Each drive wheel of a 55 kg road robot runs between two bearings, and each bearing is bolted to the rear face of one of these uprights. Heights are from the upright's foot. The bearing's foot is 7 mm thick with M5 bolts at 9.5 and 72.5 mm. Two 20 x 20 rails, threaded M5 in their ends, butt against the front face with centres at 10 and 151. A 20 x 20 crosspiece lies on top, its underside at 241, and is screwed down with M5. The bearing pushes up with 135 N at rest and about 400 N in a bump. At peak torque the drive chain also pulls it forward, against the upright, with up to 660 N. Road water and grit reach everything. The robot has four uprights, so 40 a year.

It is a 241 mm length of 20 x 20 slotted 6063 bar, sawn square, with the same section as the rails it joins. The chain pulls the bearing against the post, so that force goes into the bar and not into the bolts.

The lower bearing bolt and the lower rail fall almost on the same line, so one screw does both jobs. An M5 x 40 passes a 2 mm washer, the bearing's 7 mm foot and the 20 mm post, and still has 11 mm in the rail's end. This hole stays a plain 5.5 mm, since the bearing's foot has to lie flat over it. The upper bolt goes to a nut in the slot, which takes up any error in the bearing's hole spacing.

At 151 mm the hole is counterbored 7 deep, so an M5 x 25 reaches 12 mm into the upper rail. The top end is tapped M5, 15 deep, for the crosspiece.

CAD program (CadQuery, mm):

```python
"""Rear post."""

import cadquery as cq

CLEAR = {3: 3.4, 4: 4.5, 5: 5.5, 6: 6.6}
SINK = {3: 6.2, 5: 9}
BAR, BAR_CORNER, BAR_CORE = 20, 1, 4.2
HALF = BAR / 2
SLOT, LIP, SLOT_DEEP, SLOT_WIDE, SLOT_FLOOR = 6, 1.6, 6, 11, 5.8
END_THREAD = 15
BAR_SUNK = 7
Z_LOW = 99
Z_CAGE = 240
Z_SHELF = 340

length = Z_SHELF - Z_LOW

bar = (
    cq.Workplane("XY")
    .rect(BAR, BAR)
    .extrude(length)
    .edges("|Z")
    .fillet(BAR_CORNER)
)

side = [
    (HALF, SLOT / 2),
    (HALF - LIP, SLOT / 2),
    (HALF - LIP, SLOT_WIDE / 2),
    (HALF - SLOT_DEEP + (SLOT_WIDE - SLOT_FLOOR) / 2, SLOT_WIDE / 2),
    (HALF - SLOT_DEEP, SLOT_FLOOR / 2),
]
slot = (
    cq.Workplane("XY")
    .polyline(side + [(x, -y) for x, y in side[::-1]])
    .close()
    .extrude(length)
)
for i in range(4):
    bar = bar.cut(slot.rotate((0, 0, 0), (0, 0, 1), 90 * i))

bar = bar.cut(cq.Workplane("XY").circle(BAR_CORE / 2).extrude(length))
bar = bar.cut(
    cq.Workplane("XY", origin=(0, 0, length)).circle(5 / 2).extrude(-END_THREAD)
)

across = cq.Workplane("YZ", origin=(HALF, 0, 0))
bar = (
    bar.copyWorkplane(across)
    .pushPoints([(0, HALF)])
    .hole(CLEAR[5])
    .copyWorkplane(across)
    .pushPoints([(0, Z_CAGE - Z_LOW + HALF)])
    .cboreHole(CLEAR[5], SINK[5], BAR_SUNK)
)

result = bar
```
